Needed: the body of a five-tine kalimba that a robot plays, one a year. It carries the tines' clamp and two of the motors. Positions are from the middle of its front edge at the underside: X across, Y rearward, Z up.

- It stays for good on a flat deck, over two 6 mm dowels at (0, 20) and (0, 80), which rise 12 mm into it.
- A flat top at Z 20 carries a thin steel strip along Y 77.5.
- Two steel rods, 3 mm across and 48 mm long, lie across at Y 67.5 and 87.5 with their axes at Z 20.9.
- Clamp screws of 2.9 mm enter 14 mm deep at (±22.5, 77.5) and pull at least 190 N each.
- Motor feet are held by 2.5 mm screws, 11 mm deep, at (17.5, 9.5) and (-25.3, 8.7). The second motor's glue patch reaches X -37.5.
- A servo's flat side passes through (-36.9, 96), at 50° from X. Keep 2 mm clear.
- It is handled by pupils.

Screws that pull 190 N or more and rods pressed into the surface ask for a hard, dense wood, so the body is solid maple, 20 mm thick. Routing makes the outline, the rounded top edge and the grooves from above. The dowel holes are drilled from below.

The front is 79 mm wide, to carry the outer motor's glue patch. Straight sides would leave almost no gap to the servo, so the body tapers to 62 mm at the rear, over a length of 96 mm. That leaves about 6 mm to the servo's side. Corners have a 5 mm radius and the top edge 1.5 mm, for hands.

Each rod lies in a round groove 0.59 mm deep, cut at 3.175 mm diameter, which sets its height and stops it rolling. The clamp's pilot holes are 2.1 mm across and 15 mm deep, and the motors' are 1.8 by 13. The dowel holes are 6.1 mm by 13, which gives the glue 1 mm at the end.

CAD program (CadQuery, mm):

```python
"""Kalimba body."""

import math
import cadquery as cq

BOX_H = 80
PLATE_T = 4
PLATE_TOP = BOX_H + PLATE_T
RISER_H = 22
SEAT_H = 11
DOWEL_Y, DOWEL_HOLE, DOWEL_DEEP = (20, 80), 6.1, 13
BODY_L, BODY_FRONT, BODY_REAR, BODY_H = 96, 79, 62, 20
BODY_CORNER, BODY_EDGE = 5, 1.5
BODY_TOP = PLATE_TOP + BODY_H
BAR_Y = 77.5
BAR_D = 8
BAR_SCREWS = 45  # between the two screws
ROD_D = 3
ROD_L = 48
ROD_SPAN = 20
GROOVE_D = 3.175  # round seat of a rod
BAR_PILOT_D = 2.1
BAR_PILOT = 15
TINE_W = 4.2
TINE_T = 0.91
TINE_PITCH = 9
TINE_RISE = 9
TIP_FACET = {"D5": 2}  # this tine meets its wheel askew, and only so much of its width is cut that way
BAR_Z = BODY_TOP + 2 * TINE_T + BAR_D / 2
VEE_Z = BAR_Z - (BAR_D + TINE_T) / 2 / math.cos(math.radians(TINE_RISE))
ROD_Z = VEE_Z + ROD_SPAN / 2 * math.tan(math.radians(TINE_RISE)) - (ROD_D + TINE_T) / 2 / math.cos(math.radians(TINE_RISE))
GROOVE = BODY_TOP + ROD_D / 2 - ROD_Z
TINES = {
    "D5": (-2, 91, 14, [(23, TINE_RISE), (15.5, 58), (6.7, 0)]),
    "D4": (0, 90, 16, [(47, TINE_RISE), (10.4, -8)]),
    "A4": (2, 86, 15, [(27, TINE_RISE), (13, 48), (9.6, 12)]),
    "F4": (1, 269, 12, [(13, TINE_RISE), (30, 25), (10.7, 9)]),
    "E4": (-1, 262, 15.5, [(39, TINE_RISE), (15.6, 1)]),
}
WHEEL_D = 24
WHEEL_T = 4
CAN_D = 28
SHAFT_OFFSET = 8
SHAFT_L = 10
EAR_PITCH = 35
EAR_T = 0.8
EAR_BEND = 0.4  # the lower ear is bent forward with pliers, from the can's rim on, at this inside radius
FOOT_DROP = CAN_D / 2 + EAR_BEND + EAR_T  # its sole, under the can's centre
FOOT_HOLE = EAR_BEND + (EAR_PITCH - CAN_D) / 2 - math.pi / 2 * (EAR_BEND + EAR_T / 3)  # its hole, before the face
EAR_PILOT_D, EAR_PILOT = 1.8, 13
SERVO_L = 40
SERVO_AXIS = 10
HUB_TOP = {"near servo": 12.5, "far servo": 15.5}  # the two are of different makes
SERVO_Z = BOX_H + SEAT_H + SERVO_L - SERVO_AXIS


class Motor:
    def __init__(self, z, heading, side, tooth, slip, stroke, overlap, tine):
        self.z, self.heading, self.side = z, heading, side
        self.tooth, self.slip, self.stroke = tooth, slip, stroke
        self.overlap, self.tine = overlap, tine


AXES = {
    "near servo": Motor(SERVO_Z, 50, -1, -15, 9, 1, 0.35, "D5"),  # the stiffest tine, met askew, is plucked lightly
    "rear stepper": Motor(BOX_H + RISER_H + FOOT_DROP, -6, -1, 0, -36, -1, 0.6, "D4"),
    "far servo": Motor(SERVO_Z, 186, 1, 13, 7, 1, 0.55, "A4"),
    "far stepper": Motor(BODY_TOP + FOOT_DROP, 193, -1, 22, 15, 1, 0.3, "F4"),  # its tine is met nearly level, at the tooth's full lever, so it is set shallow
    "near stepper": Motor(BODY_TOP + FOOT_DROP, -13, 1, 19, -44, -1, 0.6, "E4"),
}
PLUCKED_BY = {motor.tine: motor for motor in AXES.values()}
STEPPERS = ["rear stepper", "far stepper", "near stepper"]


def sloped(length, slope):
    angle = math.radians(slope)
    return cq.Vector(length * math.cos(angle), 0, length * math.sin(angle))


def tine_corners(note):
    """The middle line of a tine, from its tail through the V to its tip."""
    tail, legs = TINES[note][2:]
    corners = [sloped(tail, 180 - TINE_RISE), cq.Vector(0, 0, 0)]
    for length, slope in legs:
        corners.append(corners[-1] + sloped(length, slope))
    return corners


def tine_frame(note):
    """On the plate: the corner of a tine's V, with x along the tine."""
    place, heading = TINES[note][:2]
    return cq.Location((place * TINE_PITCH, BAR_Y, VEE_Z), (0, 0, 1), heading)


def tip_frame(note):
    """In a tine: the end of its middle line, with x along the last leg."""
    return cq.Location(tine_corners(note)[-1], (0, 1, 0), -TINES[note][3][-1][1])


def tip_edge(note):
    """The two ends of the edge that the teeth meet, in the tip's frame: the one that is set back, then the foremost."""
    skew = (PLUCKED_BY[note].heading - TINES[note][1]) % 180 - 90
    side, across = math.copysign(1, skew), TIP_FACET.get(note, TINE_W)
    back = cq.Vector(-across * math.tan(math.radians(abs(skew))), side * TINE_W / 2, 0)
    return back, cq.Vector(0, side * (TINE_W / 2 - across), 0)


def wheel_offset(axis):
    """From a stepper's face or a servo's lugs to the back of its wheel."""
    return SHAFT_L - WHEEL_T if axis in STEPPERS else HUB_TOP[axis]


def motor_frame(axis):
    """On the plate, where the teeth overlap the tine: z along the shaft, from the stepper's face or the servo's lugs. A stepper's x points to its tine; a servo's y points up."""
    motor = AXES[axis]
    back, front = tip_edge(motor.tine)
    middle = (back + front) * 0.5 + cq.Vector(0, 0, -motor.stroke * TINE_T / 2)
    x, y, z = (tine_frame(motor.tine) * tip_frame(motor.tine) * cq.Location(middle)).toTuple()[0]
    along = wheel_offset(axis) + min(WHEEL_T, (back - front).Length) / 2
    beside = math.sqrt((WHEEL_D / 2 - motor.overlap) ** 2 - (z - motor.z) ** 2) + SHAFT_OFFSET * (axis in STEPPERS)
    shaft = cq.Plane(
        origin=(-along, -motor.side * beside, 0),
        xDir=(0, motor.side if axis in STEPPERS else 1, 0),
        normal=(1, 0, 0),
    )
    return cq.Location((x, y, motor.z), (0, 0, 1), motor.heading) * cq.Location(shaft)


def foot_screw(axis):
    """X and Y on the plate of the screw through a stepper's bent ear."""
    return (motor_frame(axis) * cq.Location((0, 0, FOOT_HOLE))).toTuple()[0][:2]


def row(count, pitch):
    return [(k - (count - 1) / 2) * pitch for k in range(count)]


body = (
    cq.Workplane("XY")
    .polyline([(-BODY_FRONT / 2, 0), (BODY_FRONT / 2, 0), (BODY_REAR / 2, BODY_L), (-BODY_REAR / 2, BODY_L)])
    .close()
    .extrude(BODY_H)
    .edges("|Z")
    .fillet(BODY_CORNER)
    .faces(">Z")
    .edges()
    .fillet(BODY_EDGE)
)

seat_r = GROOVE_D / 2
bow = seat_r * math.sqrt(0.5)
groove = (
    cq.Workplane("XY")
    .moveTo(-ROD_L / 2 - seat_r, 0)
    .threePointArc((-ROD_L / 2 - bow, bow), (-ROD_L / 2, seat_r))
    .lineTo(ROD_L / 2, seat_r)
    .threePointArc((ROD_L / 2 + bow, bow), (ROD_L / 2 + seat_r, 0))
    .close()
    .revolve(360, (0, 0, 0), (1, 0, 0))
)
for y in row(2, ROD_SPAN):
    body = body.cut(groove.translate((0, BAR_Y + y, BODY_H - GROOVE + GROOVE_D / 2)))

body = (
    body.faces(">Z")
    .workplane(origin=(0, 0, BODY_H))
    .pushPoints([(x, BAR_Y) for x in row(2, BAR_SCREWS)])
    .hole(BAR_PILOT_D, BAR_PILOT)
    .pushPoints([foot_screw(axis) for axis in ("far stepper", "near stepper")])
    .hole(EAR_PILOT_D, EAR_PILOT)
)
dowels = cq.Workplane("XY").pushPoints([(0, y) for y in DOWEL_Y]).circle(DOWEL_HOLE / 2).extrude(DOWEL_DEEP)

result = body.cut(dowels)
```
